Side cover for an electrical cabinet, taken off with a screwdriver for service. It closes an opening 340 wide by 170 high and rests on brackets and edge strips 3 mm behind the frame's face, which it must not pass. The four M4 threads are at (±159, ±74) from the opening's middle, seen from outside with the cabinet's front to the right.

An M4 earth stud, flange 5.5 mm, will be welded inside at (30, −65); keep that spot whole.

Switchgear and valves behind the cover give off up to 50 W, shared with vents at the back. There is no fan. Live parts must stay out of a finger's reach. Apart from hands leaning on it, it carries nothing. Yearly need: 120.

A cover with no load but a leaning hand can be a flat sheet. I use DC01 steel, 2 mm, laser cut and powder coated; its face then lies 1 mm inside the frame's. With 0.4 of gap all round it measures 339.2 × 169.2, and the screws pass 4.5 holes.

Warm air needs a way in and a way out, so there are two fields of slots, centred 35 below and 35 above the middle. Each has nine upright slots of 40 × 4, ten apart. The 4 mm width stops a finger, and the 6 mm bars between them keep the sheet stiff.

Both fields are centred at x = 30. The lower one ends at y = −55, so 7 mm of whole sheet remains between the slots and the earth stud's flange.

The model, in build123d:

```python
"""Left panel."""

from build123d import *

BOTH = (-1, 1)
CLEAR = {3: 3.4, 4: 4.5, 5: 5.5, 6: 6.6, 8: 9}  # ISO 273, medium
FRAME_H = 230
FRAME_D = 400
PROFILE = 30
OPEN_D = FRAME_D - 2 * PROFILE
OPEN_H = FRAME_H - 2 * PROFILE
PANEL_T = 2
PANEL_GAP = 0.4
PANEL_SCREW_IN = 11
VENT_SLOT, VENT_PITCH, VENTS = (40, 4), 10, 9
SIDE_VENTS = [(30, -35), (30, 35)]


def panel_screws(opening):
    return [(i * (opening / 2 - PANEL_SCREW_IN), j * (OPEN_H / 2 - PANEL_SCREW_IN)) for j in BOTH for i in BOTH]


def panel_blank(opening, vents=()):
    """A panel for an opening of the frame, seen from outside, with its screw holes and vent slots."""
    with BuildSketch(mode=Mode.PRIVATE) as blank:
        RectangleRounded(opening - 2 * PANEL_GAP, OPEN_H - 2 * PANEL_GAP, 1)
        with Locations(*panel_screws(opening)):
            Circle(CLEAR[4] / 2, mode=Mode.SUBTRACT)
        for field in vents:
            with Locations(field), GridLocations(VENT_PITCH, 0, VENTS, 1):
                SlotOverall(*VENT_SLOT, rotation=90, mode=Mode.SUBTRACT)
    return blank.sketch


with BuildPart() as panel:
    extrude(panel_blank(OPEN_D, SIDE_VENTS), amount=-PANEL_T)

result = panel.part
```
